Inside a sealed camera head, this piece holds the roll motor and a slip ring behind a turning spindle, whose end stands 0.3 mm ahead of the plate's seat. From the roll axis, the 22 mm motor lies 25.2 mm below, with a 12 mm boss 2 mm high and four M2.5 threads 4.5 mm deep on a 17 mm circle; the slip ring is central, with a 7.8 mm rotor and a 2 mm flange held at ±9 mm; a 4 mm position sensor sits 14.5 mm above. A clutch on the motor's shaft has an 11 mm nut, which reaches 1.25 mm into the plate. Behind the plate a circuit board stands on two M3 posts at x = ±15.5, 12 mm above, and the head's dry air must pass to the camera. The housing offers M3 threads at x = ±15, 33 mm below and 27 mm above, and 3 mm dowels at x = ±17, 26 mm below; the room is 42 mm wide, from 39 mm below to 32 mm above, with corners of 8.5 mm radius, and 150 are needed a year.

Everything here mounts on one plane, so a flat plate will do: 4 mm 6061, laser-cut 0.3 mm inside the room's outline, then drilled and countersunk.

Gear mesh depends on the 25.2 mm between motor and roll axis. The motor's boss therefore sits in a 12.05 mm hole, and the dowels, not the screws, place the plate.

The motor's screws are countersunk from the spindle side, so their heads don't stand out toward the gears. Screws 8 mm long then reach 4 mm into the motor, within its 4.5 mm of thread. The slip ring's screws, 5 mm long, end 1 mm inside the plate, clear of the spindle. A 3 mm hole lets the head's dry air through to the camera, and two M3 threads carry posts for a circuit board.

The part in FreeCAD (millimetres):

```python
"""Motor plate. Lies on the roll housing at z = 0; motor and slip ring seat on its other face; y is up."""

import math
import FreeCAD as App
import Part
from FreeCAD import Vector

THREADS = {2: (0.4, 2.4, 4.4), 2.5: (0.45, 2.9, 5), 3: (0.5, 3.4, 6), 4: (0.7, 4.5, 8), 5: (0.8, 5.5, 10), 6: (1, 6.6, 11), 8: (1.25, 9, 15)}
SUNK_HEAD = 2.24  # ISO 10642 head, in thread diameters
PRESS = 0.02
GLUE_GAP = 0.1
SMALL_DOWEL = (3, 8)
CAMERA_MOTOR = dict(d=22, gear=28, can=28, encoder=6, shaft=4, flat=3.5, cut=8, out=12, boss=12, boss_h=2, pcd=17, m=2.5, deep=4.5)
HEAD_ROOM_W = 42
HEAD_ROOM_Z = (-39, 32)
HEAD_ROOM_R = 8.5
SMALL_MODULE = 0.8
SMALL_PINION = 18
SMALL_TEETH = 45
SMALL_CENTRES = SMALL_MODULE * (SMALL_PINION + SMALL_TEETH) / 2
MOTOR_PLATE_T, MOTOR_PLATE_SCREWS = 4, [(x, z) for x in (-15, 15) for z in (-33, 27)]
PLATE_DOWELS = [(-17, -26), (17, -26)]
HOME_R = 14.5
HOME_SWITCH = (4, 12)
SLIP_FLANGE = (24, 2, 18)
SLIP_ROTOR = (7.8, 12)
AIR_HOLE_D = 3
PLATE_AIR_AT = (-14, -10)
HEAD_POSTS = [(-15.5, 12), (15.5, 12)]

Z = Vector(0, 0, 1)
NZ = Vector(0, 0, -1)


def circle_of(diameter, count, start=45.0):
    return [(diameter / 2 * math.cos(a), diameter / 2 * math.sin(a)) for a in (math.radians(start + 360 * k / count) for k in range(count))]


def holes(shape, face, points, d, depth, lead=0.0):
    """Holes from a face, given as (origin, normal out of the material), with a chamfered mouth if asked for."""
    origin, out = face
    cutters = []
    for x, y in points:
        mouth = origin + Vector(x, y, 0)
        cutter = Part.makeCylinder(d / 2, depth - lead, mouth - out * lead, -out)
        if lead:
            cutter = cutter.fuse(Part.makeCone(d / 2 + lead, d / 2, lead, mouth, -out))
        cutters.append(cutter)
    return shape.cut(cutters)


def countersunk(shape, face, points, m, depth):
    return holes(shape, face, points, THREADS[m][1], depth, lead=(SUNK_HEAD * m - THREADS[m][1]) / 2)


def rounded(x0, x1, y0, y1, r, height):
    """A plate between those sides with round corners."""
    box = Part.makeBox(x1 - x0, y1 - y0, height, Vector(x0, y0, 0))
    corners = [e for e in box.Edges if e.BoundBox.ZLength > height / 2]
    return box.makeFillet(r, corners)


def motor_holes(motor):
    return circle_of(motor["pcd"], 4)


def head_room(height, more=0.0):
    """The room's outline, seen from behind: x across, y up."""
    return rounded(-HEAD_ROOM_W / 2 - more, HEAD_ROOM_W / 2 + more, HEAD_ROOM_Z[0] - more, HEAD_ROOM_Z[1] + more, HEAD_ROOM_R + more, height)


SLIP_SCREWS = [(-SLIP_FLANGE[2] / 2, 0), (SLIP_FLANGE[2] / 2, 0)]

back, front = (Vector(0, 0, MOTOR_PLATE_T), Z), (Vector(0, -SMALL_CENTRES, 0), NZ)
plate = head_room(MOTOR_PLATE_T, -0.3)
plate = holes(plate, back, [(0, -SMALL_CENTRES)], CAMERA_MOTOR["boss"] + 0.05, MOTOR_PLATE_T, 0.3)
plate = holes(plate, back, [(0, 0)], SLIP_ROTOR[0] + 2, MOTOR_PLATE_T)
plate = countersunk(plate, front, motor_holes(CAMERA_MOTOR), 2.5, MOTOR_PLATE_T)
plate = countersunk(plate, back, MOTOR_PLATE_SCREWS, 3, MOTOR_PLATE_T)
plate = holes(plate, back, SLIP_SCREWS, 2.5, MOTOR_PLATE_T)
plate = holes(plate, back, HEAD_POSTS, 3, MOTOR_PLATE_T)
plate = holes(plate, back, PLATE_DOWELS, SMALL_DOWEL[0] + PRESS, MOTOR_PLATE_T)
plate = holes(plate, back, [(0, HOME_R)], HOME_SWITCH[0] + GLUE_GAP, MOTOR_PLATE_T)
plate = holes(plate, back, [PLATE_AIR_AT], AIR_HOLE_D, MOTOR_PLATE_T)

result = plate.removeSplitter()
Part.show(result)
```
